At the top of a forklift's fixed mast, a side plate on each upright carries the head frame, where the lift chains are anchored. Measure r rearward from the upright's rear edge, and z from the floor.

- Upright: outer face from r −150 to 0, top at z 2113. A screw at r −75, z 2051 needs a clear circle of Ø60.
- Cross tube: Ø70 at r 160, z 2016, passing through.
- Head plate: r 145 to 165, z 1806 to 1972, butting on the inner face.
- Anchor shelf: r 70 to 145, z 1806 to 1826, also butting. Its chain pulls up with 6 kN at r 101.
- Warning lamp on the outer face: two M6 at r 33 and 103, z 1953. Its lead passes through at r 68, z 1925, in a grommet for a 12 hole.

240 a year, right and left alike. Indoors, painted.

Everything here is welded or screwed to a flat face, or passes through one, so a flat plate does the job: 20 mm S355, laser-cut, with the lamp's M6 holes tapped.

The plate laps the upright down to z 1806, for a long weld. Over the upright its top edge drops to about z 2000, which keeps the screw at z 2051 reachable. Behind the upright it rises again to surround the tube, whose hole is 70.3 for an easy fit before welding.

Strength doesn't set the thickness. At the upright's rear edge the chain gives 6,000 N × 101 mm = 606 N m. The plate is about 264 deep there, so the stress is 606,000 / (20 × 264² / 6) = 3 MPa. The 20 mm gives the lamp screws full thread and the butting plates a stiff face.

Below the tube the rear edge is cut back to the head plate's line. The corner at its foot is square, so that the head plate and the shelf both butt over their full section. A radius of 45 there would bare the head plate's end up to z 1851 at the rear, and the shelf's lower edge from r 120 to 145.

CAD program (CadQuery, mm):

```python
"""Head cheek. x runs forward, with the upright's rear edge at x = 995, so r = 995 - x; y is the brief's z, from the floor."""

import cadquery as cq

LEAD_HOLE = 12
TIE_T = 20
CHEEK = [(990, 2079), (783, 2072, 28), (780, 1944, 20), (830, 1883, 20), (830, 1806), (1050, 1806, 20), (1140, 1890, 15), (1140, 1985, 10), (1030, 2005, 30)]
TUBE_AT, TUBE_D = (835, 2016), 70
LAMP_AT = (927, 1953)
LAMP_SCREWS = (-35, 35)


def outline(points, thickness):
    """A plate through (u, v) or (u, v, corner radius) points."""
    plate = cq.Workplane("XY").polyline([p[:2] for p in points]).close().extrude(thickness)
    for p in points:
        if len(p) > 2:
            corner = cq.selectors.NearestToPointSelector((p[0], p[1], thickness / 2))
            plate = plate.edges("|Z").edges(corner).fillet(p[2])
    return plate


cheek = (
    outline(CHEEK, TIE_T)
    .faces(">Z")
    .workplane(origin=(0, 0, 0))
    .pushPoints([TUBE_AT])
    .hole(TUBE_D + 0.3)
    .pushPoints([(LAMP_AT[0], LAMP_AT[1] - 28)])
    .hole(LEAD_HOLE)
    .pushPoints([(LAMP_AT[0] + u, LAMP_AT[1]) for u in LAMP_SCREWS])
    .hole(6)
)

result = cheek
```
